- Outer half of a walking toy's left foot, which rolls on two wheels in line.
- Datum: seam between the halves, x outward, y back, z from the floor.
- Wheels: 25 mm across, up to 6 mm wide at the hub, centred on the seam at y −36 and 31.3, z 12.5. Both 2 mm axles end at x 10 and turn.
- Leg: its end reaches x 2 and swings 12° each way on a fixed 3 mm pin at y −10, z 33, ending at x 7.
- Rear link: eye to x 2.8, on a fixed 3 mm pin at y 14, z 37, ending at x 6.
- Gear case: face at x −3.4, with a 4 mm peg 2.5 mm long at y 11, z 10.
- Inner half: 4.8 mm sockets, 1 mm deep, with 2.5 mm holes at (y, z) −51.5, 23.3; −22.5, 32; 24.3, 37.8. Tapping screws 2.3 × 8 mm pass through them, with their heads bearing at x −2.5.
- Loads: 7 N robot weight, 2 N drive.
- Hard indoor floors; 100,000 a year.

The seam runs through the wheels' middle, so axles and pins stand in one half, square to the seam, and this one closes over them. ABS with 1 mm walls, injection moulded and sprayed silver, suits a large visible shell. All its inner posts point at the seam and draw with the core.

Round posts from the side wall carry both axles in 2.2 mm bores, 7 mm long, starting 3.3 mm from the seam. The two pivot pins stand in undrafted 3.02 mm seats, so that they do not tilt. Openings above them give leg and link 0.3 mm at the side.

One post reaches 3.3 mm past the seam to hold the gear case's peg. Three pilot bosses stand 1 mm into the other half's sockets, which lines up the seam; the screws enter from the inner side, out of sight.

The sole clears the floor by 2.2 mm. A keel along the seam clears it by only 0.8 mm, so it touches first if the robot leans forward or back. Stripes and panel lines are styling.

CAD program (CadQuery, mm):

```python
"""Left foot outer."""

import math
import cadquery as cq

WALL = 1
GAP = 0.2
DRAFT, SLIM = 1, 0.55  # degrees, on walls and on ribs, bosses and bores
PAST = 2  # a room runs this far past the parting
LEAD = 0.3  # lead-in at the mouth of a bore
PILOT_D = 1.8
BOSS_D = 4.4
SPIGOT = 1
HIP_Y, HIP_Z, LEG_LENGTH = -10, 113, 80
ANKLE_Z = HIP_Z - LEG_LENGTH
LINK_BACK, LINK_UP = 24, 4  # the rear link's pivots, from the leg's
LEG_X = 35.5
FOOT_X = 40.5
MODULE = 0.5
PINION_TEETH = 12
WHEEL_TEETH = 24
PINION_SHIFT = 0.3
WORM_D = 5
WORM_AT = 7
WORM_CENTRES = (WORM_D + MODULE * WHEEL_TEETH) / 2
STAGE_CENTRES = MODULE * ((PINION_TEETH + WHEEL_TEETH) / 2 + PINION_SHIFT)
PIN_D, PIVOT_D, PIN_SPARE = 2, 3, 0.7  # blind holes leave room for the 0.5 length tolerance of ISO 2338 pins
SIDE = cq.Plane.named("YZ")  # sketches (y, z), heights along x
PLAN = cq.Plane.named("XY")  # sketches (x, y), heights along z


def polar(centre, radius, angle):
    return centre[0] + radius * math.cos(math.radians(angle)), centre[1] + radius * math.sin(math.radians(angle))


def rect(u0, u1, v0, v1, r=0):
    return [(u0, v0, r), (u1, v0, r), (u1, v1, r), (u0, v1, r)]


def inward(points):
    """The inward normal of each edge of a polygon."""
    edges = list(zip(points, [*points[1:], points[0]]))
    hand = math.copysign(1, sum(a[0] * b[1] - b[0] * a[1] for a, b in edges))
    return [cq.Vector(a[1] - b[1], b[0] - a[0]).normalized() * hand for a, b in edges]


def inset(points, by):
    """The polygon (u, v, corner radius) with its edges moved in, all alike or each by its own amount."""
    by = by if isinstance(by, list) else [by] * len(points)
    normals, moved = inward(points), []
    for k, p in enumerate(points):
        a, b = normals[k - 1], normals[k]
        det = a.x * b.y - a.y * b.x
        if abs(det) > 1e-6:
            shift = cq.Vector(by[k - 1] * b.y - by[k] * a.y, by[k] * a.x - by[k - 1] * b.x) * (1 / det)
        else:
            shift = b * by[k]
        convex = (cq.Vector(*points[(k + 1) % len(points)][:2]) - cq.Vector(*p[:2])).dot(a) > 0
        radius = max(p[2] - (by[k - 1] + by[k]) / 2 * (1 if convex else -1), 0.3) if len(p) > 2 and p[2] else 0
        moved.append((p[0] + shift.x, p[1] + shift.y, radius))
    return moved


def outline(plane, points, height=0):
    """A closed wire of lines and corner arcs, at a height over the plane."""
    spots = [cq.Vector(p[0], p[1], height) for p in points]
    ways = [((spots[k - 1] - s).normalized(), (spots[(k + 1) % len(spots)] - s).normalized()) for k, s in enumerate(spots)]
    halves = [a.getAngle(b) / 2 for a, b in ways]
    legs = [p[2] / math.tan(h) if len(p) > 2 else 0 for p, h in zip(points, halves)]
    room = [0.96 * (spots[k] - spots[k - 1]).Length / max(legs[k] + legs[k - 1], 1e-9) for k in range(len(spots))]
    legs = [leg * min(1, room[k], room[(k + 1) % len(spots)]) for k, leg in enumerate(legs)]
    edges = []
    for k, (s, (a, b), leg, half) in enumerate(zip(spots, ways, legs, halves)):
        edges.append(cq.Edge.makeLine(spots[k - 1] + ways[k - 1][1] * legs[k - 1], s + a * leg))
        if leg:
            crown = s + (a + b).normalized() * (leg * (1 - math.sin(half)) / math.cos(half))
            edges.append(cq.Edge.makeThreePointArc(s + a * leg, crown, s + b * leg))
    return cq.Wire.assembleEdges(edges).moved(cq.Location(plane))


def pad(points, start, end, draft=DRAFT, wall=0, edge=0):
    """The side outline drawn from start to end, narrowing by the draft; edge rounds its far end. With wall: the room inside it."""
    slope = math.tan(math.radians(draft))
    heights = (start - PAST, end - wall) if wall else (start, end)
    wires = [outline(SIDE, inset(points, wall + slope * (h - start)), h) for h in heights]
    solid = cq.Workplane(obj=cq.Solid.makeLoft(wires, True))
    if edge > wall:
        solid = solid.faces(">X").edges().fillet(edge - wall)
    return solid


def lofted(plane, rows, wall=0, closed=True):
    """A solid through rows of (height, outline). With wall: the room inside it, closed or open at its start,
    and open along the edge that lies on u = 0."""
    wires = []
    for k, (height, points) in enumerate(rows):
        if wall:
            (h0, before), (h1, after) = rows[max(k - 1, 0)], rows[min(k + 1, len(rows) - 1)]
            lift = (wall if closed else -PAST) if k == 0 else -wall if k == len(rows) - 1 else 0
            by = []
            for i, normal in enumerate(inward(points)):
                j = (i + 1) % len(points)
                slope = sum(normal.dot(cq.Vector(*after[n][:2]) - cq.Vector(*before[n][:2])) for n in (i, j)) / 2 / (h1 - h0)
                on_seam = points[i][0] == points[j][0] == 0
                by.append(-PAST if on_seam else wall * math.hypot(1, slope) + slope * lift)
            height, points = height + lift, inset(points, by)
        wires.append(outline(plane, points, height))
    return cq.Workplane(obj=cq.Solid.makeLoft(wires, True))


def turned(at, start, points):
    """An outline (height, radius) revolved about the line along x through that place."""
    return cq.Workplane("XY", origin=(start, *at)).polyline(points).close().revolve(360, (0, 0, 0), (1, 0, 0))


def peg(at, d, start, end, draft=DRAFT):
    """A round post or hole, d across at start and narrowing toward its end (widening with a negative draft)."""
    length = end - start
    return turned(at, start, [(0, 0), (0, d / 2), (length, d / 2 - length * math.tan(math.radians(draft))), (length, 0)])


def cored(at, mouth, end, mouth_d, end_d):
    """A hole with a lead-in at its mouth."""
    length = end - mouth
    return turned(at, mouth, [(-0.2, 0), (-0.2, mouth_d / 2 + LEAD + 0.2), (LEAD, mouth_d / 2), (length, end_d / 2), (length, 0)])


def taper(length, draft=SLIM):
    """How much a diameter changes over that length."""
    return 2 * abs(length) * math.tan(math.radians(draft))


def bore(at, d, mouth, end):
    """A cored hole, d across at its end and drafted toward its mouth."""
    return cored(at, mouth, end, d + taper(mouth - end), d)


def pin_hole(at, d, mouth, end):
    """It has no draft, so that a pin stands or runs true in it."""
    return cored(at, mouth, end, d, d)


def pilot(at, mouth, end, d=PILOT_D):
    return cored(at, mouth, end, d + 0.04, d + 0.04 - taper(mouth - end))


def stroke(points, width):
    """The outline of a line of that width along the points."""
    spots = [cq.Vector(*p[:2]) for p in points]
    normals = [cq.Vector(a.y - b.y, b.x - a.x).normalized() for a, b in zip(spots, spots[1:])]
    mitres = [(a + b) * (width / 2 / (1 + a.dot(b))) for a, b in zip([normals[0], *normals], [*normals, normals[-1]])]
    there = [s + m for s, m in zip(spots, mitres)]
    back = [s - m for s, m in zip(spots, mitres)][::-1]
    return [(v.x, v.y) for v in there + back]


RUNNING_BORE = PIN_D + GAP
WHEEL_D = 25
HUB_HALF = 3

SOLE_Z, FOOT_DECK_Z, INSTEP_Z, AXLE_Z, IDLE_AXLE_Y = 2.2, 20.5, 38, WHEEL_D / 2, -36
FOOT_PLAN = [(0, -57), (17, -55.5, 5), (20, -46, 1), (29, -44, 5), (33, -18, 70), (27, 22, 70), (19, 48, 12), (0, 51)]
TOE_RIDGE = [(0, -56, 26, 42.5), (2.5, -55.6, 25.7, 41), (7, -53.6, 24.8, 35.5), (12.5, -49, 22.5, 27)]  # x, its front, height at the front and at the back
ANKLE, HEEL_PIVOT = (HIP_Y, ANKLE_Z), (HIP_Y + LINK_BACK, ANKLE_Z + LINK_UP)
TONGUE_HALF, LINK_EYE_HALF = 7, 2.8
FOOT_SCREWS, HEEL_RING = [(-51.5, 23.3), (-22.5, 32), (24.3, 37.8)], (HEEL_PIVOT[0] + 1.5, 39.4)
CASE_X, CASE_HALF, CASE_MOTOR = -12, 8.6, (12, 15.6)
LAST_DROP = CASE_MOTOR[1] + WORM_CENTRES - STAGE_CENTRES * math.sin(math.radians(21)) - AXLE_Z
FIRST_AXLE = (CASE_MOTOR[0] + WORM_AT, CASE_MOTOR[1] + WORM_CENTRES)
SECOND_AXLE = polar(FIRST_AXLE, STAGE_CENTRES, -21)
DRIVE_AXLE = polar(SECOND_AXLE, STAGE_CENTRES, -math.degrees(math.asin(LAST_DROP / STAGE_CENTRES)))
IDLE_AXLE = (IDLE_AXLE_Y, AXLE_Z)
CASE_PEG = (11, 10)
CASE_PEG_D = 4
ANKLE_PIN, HEEL_PIN = (-17, 24), (-6, 12)  # inner end and length


def foot_skin(wall=0):
    deck = [(-60, SOLE_Z), (55, SOLE_Z), (55, FOOT_DECK_Z + 1), (-60, FOOT_DECK_Z)]
    ankle = [(-29, 8), (43, 8), (41, 24, 8), (22, 33, 30), (2, INSTEP_Z, 30), (-27, INSTEP_Z, 5)]
    fender = [(-36, 9), (22, 9), (20, 22, 4), (-6, 28.5, 60), (-32, 30, 5)]
    instep = [(-48, 10), (-21.5, 10), (-21.5, 37.4), (-36, 37.4, 1), (-41, 30, 1), (-47, 24)]
    toe_cap = [(-56.7, 11), (-42, 11), (-42, 28), (-56.2, 27.3, 1)]
    toe_ridge = [(x, [(y, 15), (y + 0.5, low), (-37, high), (-33.6, high), (-33.6, 15)]) for x, y, low, high in TOE_RIDGE]
    tower = [(7, 14), (49, 14), (47.5, 31, 4), (29, 38, 6), (25, 44.5, 3), (9.5, 44.5, 3)]
    return (
        lofted(PLAN, [(z, FOOT_PLAN) for z in (-5, 30)], wall)
        .intersect(pad(deck, 0, 40, 0.7, wall))
        .faces(">Z")
        .edges("not <X")
        .fillet(3.2 - wall)
        .union(pad(ankle, 0, 18, 1.2, wall, 3))
        .union(pad(fender, 0, 22.5, 2, wall, 2.6))
        .union(pad(instep, 0, 13.5, 2, wall))
        .union(pad(toe_cap, 0, 11, 5.5, wall))
        .union(lofted(SIDE, toe_ridge, wall, closed=False))
        .union(pad(tower, 0, 10, 3, wall, 2))
        .union(pad(rect(-54, 47, 0.8, 9, 1), 0, 7.5, 1, wall))  # keel
    )


def foot_body():
    body = foot_skin()
    tongue = [(0, 49.5), (4, 48.6), (7.5, 46), (10, 41)]
    body = body.union(lofted(SIDE, [(x, [(-37.6 + x / 5, 35), (-35.2 + x / 12, top), (-33.3 - x / 40, top), (-33.3 - x / 40, 35)]) for x, top in tongue]))
    body = body.union(peg(HEEL_RING, 5, 9.5, 10.5, 5).cut(peg(HEEL_RING, 3, 10, 11, -5)))
    body = body.union(pad(stroke([(29, 25), (15, 29.8), (-2, 32), (-24, 32)], 0.9), 17.5, 18.4, 5))  # panel line on the ankle

    flank = lofted(PLAN, [(z, inset(FOOT_PLAN, -0.7)) for z in (3.5, 18)])
    for z in (7, 10.7, 14.4):
        stripe = pad(stroke([(4, z), (-30 - (z - 7) * 0.6, z), (-33 - (z - 7) * 1.0, 4.5)], 1.5), 24, 36, SLIM)
        body = body.union(stripe.intersect(flank))

    ball = cq.Workplane("YZ", origin=(25.6, 6, 10.7)).sphere(5.6)
    body = body.union(ball.intersect(cq.Workplane("YZ", origin=(27.6, 5, 10)).rect(20, 20).extrude(12.4)))

    spigots = cq.Workplane("YZ", origin=(-SPIGOT - 0.5, 0, 0)).pushPoints(FOOT_SCREWS).circle((BOSS_D + 0.6) / 2).extrude(SPIGOT + 1.5)
    body = body.union(spigots)
    return body.union(peg(CASE_PEG, CASE_PEG_D + 1.9, CASE_X + CASE_HALF + 0.1, 1, -SLIM))  # it reaches past the seam to the gear case


def foot_room():
    leg = LEG_X - FOOT_X + TONGUE_HALF + 0.3  # where the leg's tongue ends
    link = LINK_EYE_HALF + 0.3
    seat = CASE_X + CASE_HALF + 0.1
    room = foot_skin(WALL)
    for y, _ in (DRIVE_AXLE, IDLE_AXLE):
        room = room.union(pad(rect(y - 11, y + 11, -3, 7), -PAST, 3.2))  # wheel slots
    room = room.union(pad(rect(HIP_Y - 11, HIP_Y + 8, 30, 50), -PAST, leg))
    room = room.union(pad(rect(HEEL_PIVOT[0] - 8, HEEL_PIVOT[0] + 6.2, 33, 50), -PAST, link))

    # each seat is cored on past its pin, down to the wall
    for s, x, lift, (first, length) in ((ANKLE, leg, 6, ANKLE_PIN), (HEEL_PIVOT, link, 8, HEEL_PIN)):
        y, z = s
        points = [(y - 2.8, z - 2.8, 2.7), (y + 2.8, z - 2.8, 2.7), (y + 2, z + lift), (y - 2, z + lift)]
        end = first + length + PIN_SPARE / 2
        room = room.cut(
            pad(points, x, 24, -SLIM)
            .cut(pin_hole(s, PIVOT_D + 0.02, x, end))
            .cut(peg(s, PIVOT_D - 0.7, x, 25, SLIM))
        )

    face = HUB_HALF + 0.3
    for s in (IDLE_AXLE, DRIVE_AXLE):
        room = room.cut(
            peg(s, 4.2, face, 34, -SLIM)
            .cut(bore(s, RUNNING_BORE, face, 10.3))
            .cut(peg(s, PIN_D, face, 35, SLIM))
        )

    room = room.cut(peg(CASE_PEG, CASE_PEG_D + 1.9, seat, 34, -SLIM).cut(peg(CASE_PEG, CASE_PEG_D + 0.1, seat, 35, SLIM)))
    room = room.union(pin_hole(CASE_PEG, CASE_PEG_D + 0.1, seat, seat + 3))

    rib = stroke([polar(FOOT_SCREWS[2], r, 32) for r in (1.6, 4.5)], 2.6)
    room = room.cut(pad(rib, 0, 12, -SLIM))  # it ties the heel's boss to the wall

    # tubes whose tips face the screws
    for s in FOOT_SCREWS:
        room = room.cut(peg(s, BOSS_D, -SPIGOT, 33, -SLIM).cut(pilot(s, -SPIGOT, 34)))
    return room


def make_left_foot_outer():
    return foot_body().cut(foot_room())


result = make_left_foot_outer()
```
